- Holds a cord guide on the back of the thumb's first segment, on an air-control glove.
- The guide is a straight tube, 3 mm outside and 31 mm long, lying along the thumb and sewn to this part.
- The thumb is 21 mm thick here; allow for 2 mm more.
- The segment is 35 mm between joints. This part is centred 20 mm from the knuckle and must stay 5 mm clear of both joints.
- A cord in the guide pulls up to 1.2 N along the thumb.
- At most 5 mm above the back of the thumb.
- Worn on bare skin for an hour; opened and closed by hand each time.
- 20 a year.

The guide must not roll round the thumb, and the strap has to open every session. I use 1 mm loop fabric, laser-cut flat and wrapped round a form, so it closes anywhere on a patch of hook tape. A width of 15 mm steadies the tube and leaves 7.5 mm to the nearer joint.

The strap lies on a 21 mm bore and rises in a ridge that fits over the 3 mm tube, 4 mm above the skin in all. The outer end steps up 2 mm, over the inner end and its 1 mm hooks, and laps round 115°. At a radius of 12.5 mm that is 25 mm of lap. A thumb 2 mm thicker uses up 6 mm, leaving 19. The lap ends under the thumb, away from the cord. Corners are rounded to 1 mm.

CAD program (FreeCAD, mm):

```python
"""Thumb strap. The origin is on the thumb's axis, 20 mm from the knuckle; X points to the tip of the thumb, and Z to its back, where the guide lies."""

import math

import FreeCAD as App
import Part
from FreeCAD import Vector

STRAP_W = 15
STRAP_T = 1
STRAP_BORE = {"Little": 18, "Ring": 19, "Middle": 19, "Index": 19, "Thumb": 21}
GUIDE_D = 3
STRAP_HOOKS, STRAP_LAP_END = (155, 340), 225  # 25 mm of lap, so 12 are left on a finger 4 mm thicker; under the finger
HOOK_H = 1
STEP_R, STEP_PAST = 3, 20  # where the outer end climbs on to the hooks, so many degrees past the inner end
STRIP_END, STRIP_CORNER = 1.5, 1


def polar(centre, r, angle):
    angle = math.radians(angle)
    return centre + Vector(0, r * math.cos(angle), r * math.sin(angle))


def wrap(rolls, start, end):
    """A strip drawn taut, counter-clockwise, round rolls (centre, radius): its bends as (centre, radius, from, to)."""
    angles = [start]
    for (a, ra), (b, rb) in zip(rolls, rolls[1:]):
        step = b - a
        normal = math.degrees(math.atan2(step.z, step.y) - math.acos((ra - rb) / step.Length))
        angles.append(angles[-1] + (normal - angles[-1]) % 360)
    angles.append(angles[-1] + (end - angles[-1]) % 360)
    return [(c, r, a, b) for (c, r), a, b in zip(rolls, angles, angles[1:])]


def strip_section(bends, t, ends):
    """The section of a wrapped strip of thickness t, with a flat of length ends at either end."""
    sides = []
    tips = []
    for out in (0, t):
        side = []
        c, r, a, _ = bends[0]
        at = polar(polar(c, r + out, a), ends, a - 90)
        first = at
        for c, r, a, b in bends:
            start, middle, end = (polar(c, r + out, angle) for angle in (a, (a + b) / 2, b))
            side.append(Part.LineSegment(at, start).toShape())
            side.append(Part.Arc(start, middle, end).toShape())
            at = end
        last = polar(at, ends, b + 90)
        side.append(Part.LineSegment(at, last).toShape())
        sides.append(side)
        tips.append((first, last))
    first_tip, last_tip = (Part.LineSegment(inner, outer).toShape() for inner, outer in zip(*tips))
    inner_side, outer_side = sides
    return Part.Face(Part.Wire(inner_side + [last_tip] + outer_side[::-1] + [first_tip]))


def step_roll(centre, r, t, angle):
    """The small bend by which a strip comes down from its lap of radius r."""
    return polar(centre, math.hypot(r - STEP_R, 1.2 * t), angle), STEP_R


def ring_bends(bore, t, ridge_d, hooks, lap_end):
    """A finger band: lap, step, the +Y side, ridge over the guide or cord, and the side that carries the hooks."""
    r, centre = bore / 2, Vector(0, 0, 0)
    lap_r = r + t + HOOK_H
    rolls = [
        (centre, lap_r),
        step_roll(centre, lap_r, t, hooks[1] + STEP_PAST),
        (centre, r),
        (Vector(0, 0, r + ridge_d / 2), ridge_d / 2),
        (centre, r),
    ]
    return wrap(rolls, lap_end, hooks[1])


def strap_bends(digit):
    return ring_bends(STRAP_BORE[digit], STRAP_T, GUIDE_D, STRAP_HOOKS, STRAP_LAP_END)


bends = strap_bends("Thumb")
t = STRAP_T
width = STRAP_W
ends = STRIP_END
corner = STRIP_CORNER

section = strip_section(bends, t, ends).translated(Vector(-width / 2, 0, 0))
part = section.extrude(Vector(width, 0, 0))
corners = [e for e in part.Edges if isinstance(e.Curve, Part.Line) and abs(e.Length - t) < 1e-6]
part = part.makeFillet(corner, corners)

result = part
Part.show(result)
```
